Fingertips in wet gloves lift an instrument's lid by this piece, with up to 8 N upward at its front, dozens of times a day.

It sits in a recess of the lid, 3 mm deep. Put the datum on the recess floor at the axis of the screw, which comes up from inside the lid: a 2.9 mm tapping screw that reaches 5.9 mm above the floor. The floor rises 10.5 degrees toward the rear. In plan the recess is a lens shape with tips at (±47, -21), rounded off to a radius of 4, a front arc of radius 70 and a rear arc of radius 54, both bulging outward, with 0.3 mm play all round. Leave at least 10 mm under the middle of the front edge for fingers. It should show in colour against a grey lid and survive ethanol wipes. Yearly need: 3,000.

Fingers need an edge to pull on, so the top carries a visor 2 mm thick that stands about 7 mm out over the body's front. In the middle its underside is about 11 mm above the lid, enough for a gloved fingertip. The top is level, 8.9 mm above the datum, while the underside follows the sloping recess.

I mould it in coloured ABS. A solid block would sink, so it is a hollow shell with walls of about 2 mm, open below, and the tool parts under the visor.

One screw is enough, because the recess keeps the piece from turning. Lifting with 8 N at 43 mm in front of the screw tips the piece about its rear edge, 6.4 mm behind it: 8 x 49.4 / 6.4 = 62 N on the screw. A 6 mm boss round a 2.2 mm pilot hole takes that, and the hole stops 1.2 mm below the visible face.

CAD program (FreeCAD, mm):

```python
"""Grip, drawn where it sits on the instrument with the lid shut: the brief's datum is at (0, -30, 148.6), and the front faces -y."""

import FreeCAD as App
import Part
from FreeCAD import Vector
from math import atan2, pi, radians, sqrt, tan


def slope(angle):
    return tan(radians(angle))


DRAFT = 1
DECK_Z = 131
LID_FRONT, LID_PITCH = -75.5, 10.5
ROOF = App.Placement(Vector(0, LID_FRONT, DECK_Z), App.Rotation(Vector(1, 0, 0), LID_PITCH))
DOME_H = 12
GRIP_TIP, GRIP_BOW, GRIP_Z, GRIP_WALL, GRIP_SEAT, GRIP_SCREW = (47, -51), 70, 157.5, 2, 3, (0, -30, 145)


def grip_plan(front, z, grow, back=54, r=4):
    """The outline at height z, two arcs with rounded tips, offset outward by grow."""
    x, y = GRIP_TIP
    y_front = y + sqrt(front**2 - x**2)
    y_back = y - sqrt(back**2 - x**2)

    # centre of the rounding at the right tip
    cy = ((back - r)**2 - (front - r)**2 + y_front**2 - y_back**2) / (2 * (y_front - y_back))
    cx = sqrt((back - r)**2 - (cy - y_back)**2)
    a = atan2(cy - y_front, cx)
    b = atan2(cy - y_back, cx)

    arcs = [
        (0, y_front, front, -pi - a, a),
        (cx, cy, r, a, b),
        (0, y_back, back, b, pi - b),
        (-cx, cy, r, pi - b, pi - a),
    ]
    return Part.Wire([
        Part.Circle(Vector(px, py, z), Vector(0, 0, 1), radius + grow).toShape(start, end)
        for px, py, radius, start, end in arcs
    ])


def drafted(front, at, z0, z1, lean, inset=0):
    """A prism from z0 to z1 that has this outline, less the inset, at the height at, and narrows upward by lean."""
    wires = [grip_plan(front, z, (at - z) * slope(lean) - inset) for z in (z0, z1)]
    return Part.makeLoft(wires, True, True)


def boss(place, d, z_tip, z_root, lean=DRAFT):
    """A round boss or core pin, d across at the tip, that widens toward the root."""
    length = abs(z_root - z_tip)
    direction = Vector(0, 0, 1 if z_root > z_tip else -1)
    return Part.makeCone(d / 2, d / 2 + length * slope(lean), length, Vector(*place, z_tip), direction)


def make_grip():
    grip = drafted(GRIP_BOW, GRIP_Z, 128, GRIP_Z - 1, -0.5)
    visor = drafted(57, GRIP_Z, GRIP_Z - GRIP_WALL, GRIP_Z, 5, -0.5)  # visor for the fingertips
    grip = grip.fuse(visor).removeSplitter()
    grip = grip.cut(drafted(GRIP_BOW, GRIP_Z, 120, GRIP_Z - GRIP_WALL, DRAFT, GRIP_WALL + 0.3))
    grip = grip.fuse(boss(GRIP_SCREW[:2], 6, 143, GRIP_Z - 1)).removeSplitter()

    # seat of the grip
    seat = Part.makeBox(200, 200, 100, Vector(-100, -50, DOME_H - GRIP_SEAT - 100))
    grip = grip.cut(seat.transformed(ROOF.toMatrix()))

    grip = grip.cut(boss(GRIP_SCREW[:2], 2.2, GRIP_Z - 1.2, 143, DRAFT))
    return grip.removeSplitter()


result = make_grip()
Part.show(result)
```
